The frame of a spraying drone is two 2 mm decks with a 42 mm space between them. Each leg bolts up under the lower deck. On its own that thin sheet would bend when the drone lands hard. This part stands in the space above each leg and has to bring the upper deck into play.

- Datum: the point where the leg's axis meets the deck, with x along the leg as seen from above.
- Screws, M4: at (−16, ±17) and (8, ±19) mm, in both decks. They reach 8 mm into the space from below and from above.
- Worst landing: 495 N upward on one foot, 166 mm to the side of the datum.
- Roofed space with open sides, so some damp.
- 1,600 a year.

The landing load makes a moment of 495 N × 166 mm = 82 N m. Shared by two decks 44 mm apart, it becomes a push and a pull of 1.9 kN in their planes, which sheet carries well.

The same four screw positions serve both decks, so the section is constant from end to end and suits an extrusion. 6063-T6 extrudes easily. The bar is sawn, then each end is faced to bring the length to 42 mm.

Four bosses of 9 mm surround the screws. Walls of 3 mm join them into a closed tube, which resists twisting and leaves the middle hollow. Each boss is tapped M4 from both ends, 10 mm deep, so the screws never bottom. Blind holes from each end also avoid a 42 mm deep drilling.

The model, in FreeCAD:

```python
"""Leg block. Stands between the decks over each leg, and passes the leg's bending moment to both.
z = 0 is its lower face, on top of the lower deck, 2 mm above the datum on the deck's underside."""

import FreeCAD as App
import Part
from FreeCAD import Vector

BAY_H = 42
LEG_SCREWS = [(-16, -17), (-16, 17), (8, -19), (8, 19)]
BLOCK_BOSS, BLOCK_WALL, BLOCK_TAP = 9, 3, 10
PITCH = {2.5: 0.45, 3: 0.5, 4: 0.7, 5: 0.8, 6: 1}
DRILL_POINT = 0.3  # height of a drill's point, in diameters
UP, DOWN = Vector(0, 0, 1), Vector(0, 0, -1)


def blind_thread(point, way, d, depth):
    """Tapped so deep from point along way, and drilled three pitches further."""
    core, drilled = d - PITCH[d], depth + 3 * PITCH[d]
    thread = Part.makeCylinder(d / 2, depth, point, way)
    drill = Part.makeCylinder(core / 2, drilled - depth, point + way * depth, way)
    tip = Part.makeCone(core / 2, 0, DRILL_POINT * core, point + way * drilled, way)
    return thread.fuse([drill, tip])


def block_body():
    corners = [Vector(*LEG_SCREWS[k], 0) for k in (0, 2, 3, 1, 0)]
    outline = Part.Face(Part.makePolygon(corners))
    body = outline.makeOffset2D(BLOCK_BOSS / 2).extrude(UP * BAY_H)

    void = outline.makeOffset2D(BLOCK_BOSS / 2 - BLOCK_WALL, join=2).extrude(UP * BAY_H)
    bosses = []
    for x, y in LEG_SCREWS:
        boss = Part.makeCylinder(BLOCK_BOSS / 2, BAY_H, Vector(x, y, 0))
        # the cylinder's seam faces outwards, clear of the void
        bosses.append(boss.rotated(Vector(x, y, 0), UP, 180 if x < 0 else 0))
    void = void.cut(bosses)
    upright = [e for e in void.Edges if e.BoundBox.ZLength > BAY_H / 2]
    return body.cut(void.makeFillet(1.5, upright))


threads = [blind_thread(Vector(x, y, z), way, 4, BLOCK_TAP) for x, y in LEG_SCREWS for z, way in ((0, UP), (BAY_H, DOWN))]
block = block_body().cut(threads)

result = block
Part.show(result)
```
